Beside each end of a sweeping robot's roller brush, the gap between a steel arm's lower edge, 20 mm above the floor, and the floor itself must be closed so that debris isn't thrown out sideways. The piece is held against the arm by a steel strip 106 × 12 mm and two M4 screws 92 mm apart, 27 mm above the floor, and a guard close by leaves 5 mm for piece and 2 mm strip together. As the roller wears or meets a hollow, the arm sinks by up to 12 mm at the rear end of this piece, on to dusty concrete with screws and chips on it; 800 are needed a year.

The piece must bend each time the arm sinks, so it is a flap of EPDM rubber. A steel-rule die cuts it from 2 mm sheet, outline and holes in one stroke.

It is 106 mm long, to match its strip, and 31 mm high: 6 mm above the screw row and 25 mm below. Its edge hangs 2 mm over the floor with a new roller, which keeps it from dragging and lets out only what is flatter than that. A flap that ended 5 mm over the floor would leave a quarter of the 20 mm gap open, and chips and small screws could fly out there. When the rear end sinks 12 mm, the flap has to fold by 10 mm, and it has 19 mm free under the strip to do so.

Rubber and strip make 4 mm of the 5 available. The holes are 4.5 mm, 92 mm apart and symmetrical, so the same piece fits both sides of the machine. The corners are rounded to 3 mm.

The part in OpenSCAD (millimetres):

```openscad
// Side skirt. The origin lies midway between the screws, 27 mm above the floor, on the face against the arm; y points up.

$fn = 96;

SIDES = [1, -1];
CLEAR_M4 = 4.5;
SIDE_SKIRT_L = 106;
SIDE_SKIRT_Z = 27;
SIDE_SKIRT_PITCH = 92;
STRIP_W = 12;
RUBBER_T = 2;
SKIRT_GAP = 2;
CORNER_R = 3;
reach = SIDE_SKIRT_Z - SKIRT_GAP;

module skirt() {
    linear_extrude(RUBBER_T)
        difference() {
            offset(r = CORNER_R) offset(delta = -CORNER_R)
                translate([-SIDE_SKIRT_L / 2, -reach])
                    square([SIDE_SKIRT_L, reach + STRIP_W / 2]);
            for (s = SIDES)
                translate([s * SIDE_SKIRT_PITCH / 2, 0])
                    circle(d = CLEAR_M4);
        }
}

skirt();
```
